In the head of a printer that lays continuous carbon fibre, this part shears the 0.5 mm strand where it leaves a vertical guide of 1.2 mm bore. It slides in a horizontal 4 mm bore in a hardened block, whose axis lies 2 mm below the guide's mouth; measured along it from the strand's axis, a fixed 2 mm pin crosses at 7 mm, with its top 1 mm below the bore's axis, to stop rotation, and the solenoid's plunger, which pushes with up to 70 N over a 2 mm stroke and is drawn back by a spring, has its end face at 15 mm, with a 3 mm hole 7 mm deep. At rest the strand's way must be clear; surroundings are at 50 °C, and 600 a year are wanted.

A clean shear needs a hard edge that passes close to the guide's mouth. The blade is turned from O1 tool steel, hardened right through, then ground to 3.96 mm for a close fit in the 4 mm bore.

The 45° bevel leaves its edge at the top, on the guide's side. As it cuts, the strand pushes the bevel back and up, which closes the gap at the edge. At rest the tip stands 1 mm from the strand's axis, 0.4 mm clear of the guide's bore; after 2 mm it has passed the far side by 0.4 mm.

A flat underneath, 0.9 mm from the axis, runs 0.1 mm above the pin and keeps the edge upright through the whole stroke.

The 2.9 mm shank is bonded into the plunger. The shoulder takes the push, 70 N / 5.2 mm² = 13 MPa, so the bond only has to pull the blade back.

The model, in OpenSCAD:

```openscad
// Cutter blade, at rest. z runs along the bore from the strand toward the solenoid, and +y points down;
// the strand's axis crosses at z = -18, and the plunger's end face lies at z = -3.

$fn = 96;

BLADE_D = 3.96;
BLADE_L = 17;
BLADE_FLAT = 0.9;
BLADE_EDGE = -1.96;
BLADE_SHANK = 2.9;
eps = 0.1;

// Extrudes a (y, z) sketch along x, centred on the axis.
module pad_x(length) {
    rotate([90, 0, 90])
        linear_extrude(length, center = true)
            children();
}

difference() {
    rotate_extrude()
        polygon([
            [0, -BLADE_L],
            [BLADE_D / 2, -BLADE_L],
            [BLADE_D / 2, -3],
            [BLADE_SHANK / 2, -3],
            [BLADE_SHANK / 2, 3],
            [(BLADE_SHANK - 1) / 2, 3.5],
            [0, 3.5]
        ]);

    // The bevel of 45 degrees leaves its edge on the shearing side, and a pin on the flat keeps the blade from turning
    pad_x(4)
        polygon([
            [BLADE_EDGE, -BLADE_L],
            [BLADE_EDGE + 4, 4 - BLADE_L],
            [BLADE_EDGE + 4, -BLADE_L - eps],
            [BLADE_EDGE, -BLADE_L - eps]
        ]);
    pad_x(4)
        translate([BLADE_FLAT, -BLADE_L - eps])
            square([2 - BLADE_FLAT, BLADE_L - 5 + eps]);
}
```
